A safety relay is too deep for the electrical bay of a tractor, so it has to lie on its side. The bay is 75 mm deep from mounting plate to cover.

- The relay weighs 0.38 kg. It is 67.5 mm wide, 101 mm high and reaches 120 mm from the foot of the rail it clips on.
- Its rail, 35 mm wide and 70 mm long, has two M5 screws 40 mm apart with nuts behind. It must stand square to the plate, with its middle 37 mm off the plate.
- The plate offers two M5 threads, one 32 mm above the other. The rail's foot lies 16 mm to the side of them, level with their middle.
- The relay must not touch plate or cover when the tractor shakes.
- Damp air. 60 a year.

An angle with one fold turns the rail by 90°. It is laser-cut from 3 mm S235, folded to a 3 mm inside radius and zinc-plated against the damp.

With the rail's middle at 37 mm, the relay fills the bay from 3 to 71 mm and stays 4 mm clear of the cover. The upright is 72 mm tall, which reaches the rail's outer end and leaves 3 mm to the cover.

The foot reaches 25 mm from the rail's plane and points away from the relay, so both plate screws stay within reach of a driver. They sit 16 mm above and below the middle, and the lower rail nut fits between their heads.

The bracket is 56 mm high, 12 mm past each screw. Under 4 N of relay it is hardly stressed; the 3 mm are there for stiffness. All four holes are 5.5 mm, and the upright's outer corners are rounded to 5 mm.

The model, in build123d:

```python
"""Relay bracket, where it sits in the tractor: x runs to the right from the tractor's middle, seen from the cover, y up from the floor, z from the plate's face toward the cover."""

from build123d import *

SHEET = 3
CLEAR = {3: 3.4, 4: 4.5, 5: 5.5, 6: 6.6, 8: 9, 10: 11, 12: 13.5}
RELAY_AT, RELAY_RAIL, RELAY_BRACKET = (-140, 450, 37), (70, 40), (25, 56)  # the foot of its rail; that rail's length and screws; the bracket's foot and height
RELAY_SCREWS = [(RELAY_AT[0] - 16, RELAY_AT[1] + s * 16) for s in (1, -1)]


def facing(at, axis, x_dir=None):
    return Location(Plane(origin=at, x_dir=x_dir, z_dir=axis))


def folded(plane, points, t, radius):
    """The section of a folded sheet, from the corners of its middle line and its inside radius."""
    with BuildSketch(plane) as section:
        with BuildLine():
            FilletPolyline(*points, radius=radius + t / 2)
        trace(line_width=t)
    return section.sketch


SIDES = (1, -1)

(a, b, depth), (foot, high), (rail, pitch) = RELAY_AT, RELAY_BRACKET, RELAY_RAIL
web = a - SHEET / 2
with BuildPart() as bracket:
    extrude(folded(Plane.XZ.offset(-b), [(a - foot, SHEET / 2), (web, SHEET / 2), (web, depth + rail / 2)], SHEET, SHEET), high / 2, both=True)
    fillet(bracket.edges().filter_by(Axis.X).group_by(Axis.Z)[-1], 5)
    with Locations(*[(*p, SHEET) for p in RELAY_SCREWS], *[facing((a, b, depth + s * pitch / 2), (1, 0, 0)) for s in SIDES]):
        Hole(CLEAR[5] / 2, SHEET)

result = bracket.part
```
